A diver in thick gloves starts the camera with this push button on the back of an underwater housing.

It sits on a stainless pin whose M4 thread, 10 mm long, sticks out of a 5 mm shoulder. At rest that shoulder is 3 mm outside a flat round boss of 24 mm diameter. After 3 mm of travel the button itself must land on the boss and end the stroke. The boss has a 5.1 mm hole in its middle.

An eyepiece ring of 57 mm diameter stands beside it, with its centre 49 mm from the pin's axis, and the gloved finger that presses the button must clear it. The push is about 31 N, in sea water. Quantity: ten a year.

The eyepiece ring leaves 49 - 28.5 = 20.5 mm from the pin's axis. A button of 16 mm diameter uses 8 of that, and leaves 12.5 mm beside it for the glove.

It is turned from PVC rod, which sea water doesn't attack. It is 15 mm long, so it stands well clear of the boss and can be found by feel. The outer edge is rounded by 3 mm for the finger.

The inner end is flat, with a 0.5 mm chamfer. It seats on the pin's shoulder, and its outer part lands on the boss around the hole, so no separate stop is needed. The M4 thread is blind and tapped about 11 mm deep. The pin's 10 mm therefore go fully in before they could reach the end, and the button tightens on the shoulder. Nearly 2 mm of plastic closes the top.

CAD program (build123d, mm):

```python
"""Record button."""

from build123d import *

EDGE = 0.5  # lead-in chamfer
PITCH = {3: 0.5, 4: 0.7, 5: 0.8, 6: 1.0}  # ISO 261 coarse
BUTTON_D, BUTTON_L, BUTTON_THREAD, BUTTON_THREAD_L = 16, 15, 4, 10
BUTTON_OUTSIDE = [(BUTTON_D - 1, 0), (BUTTON_D, EDGE), (BUTTON_D, BUTTON_L, 3)]


def outline(points, plane=Plane.XY):
    """A face through points (u, v) or (u, v, corner radius)."""
    with BuildSketch(plane) as sketch:
        with BuildLine():
            Polyline([p[:2] for p in points], close=True)
        make_face()
        for u, v, r in (p for p in points if len(p) > 2):
            fillet(sketch.vertices().sort_by_distance((u, v, 0))[0], r)
    return sketch.sketch


def half_section(outside, inside=None):
    """The face that a turned piece is revolved from; without an inside it reaches the axis."""
    inside = inside or [(0, outside[0][1]), (0, outside[-1][1])]
    return outline([(d / 2, *rest) for d, *rest in outside + inside[::-1]], Plane.XZ)


def tap_depths(size, screw_in, pitch=None):
    """How deep a blind hole is tapped and drilled for a screw that goes so far in."""
    pitch = pitch or PITCH[size]
    return screw_in + 1.5 * pitch, screw_in + 3 * pitch


def tapped(size, screw_in, mouth, pitch=None):
    """A blind tapped hole that goes down from the plane mouth."""
    core = size - (pitch or PITCH[size])
    thread, drill = tap_depths(size, screw_in, pitch)
    contour = [(0, -drill - 0.3 * core), (core, -drill), (core, -thread), (size, -thread), (size, 0), (0, 0)]
    revolve(mouth.location * outline([(d / 2, z) for d, z in contour], Plane.XZ), Axis(mouth.origin, mouth.z_dir), mode=Mode.SUBTRACT)


def forward(z, x=0, y=0):
    return Plane((x, y, z), x_dir=(-1, 0, 0), z_dir=(0, 0, -1))


with BuildPart() as button:
    revolve(half_section(BUTTON_OUTSIDE), Axis.Z)
    tapped(BUTTON_THREAD, BUTTON_THREAD_L, forward(0))

result = button.part
```
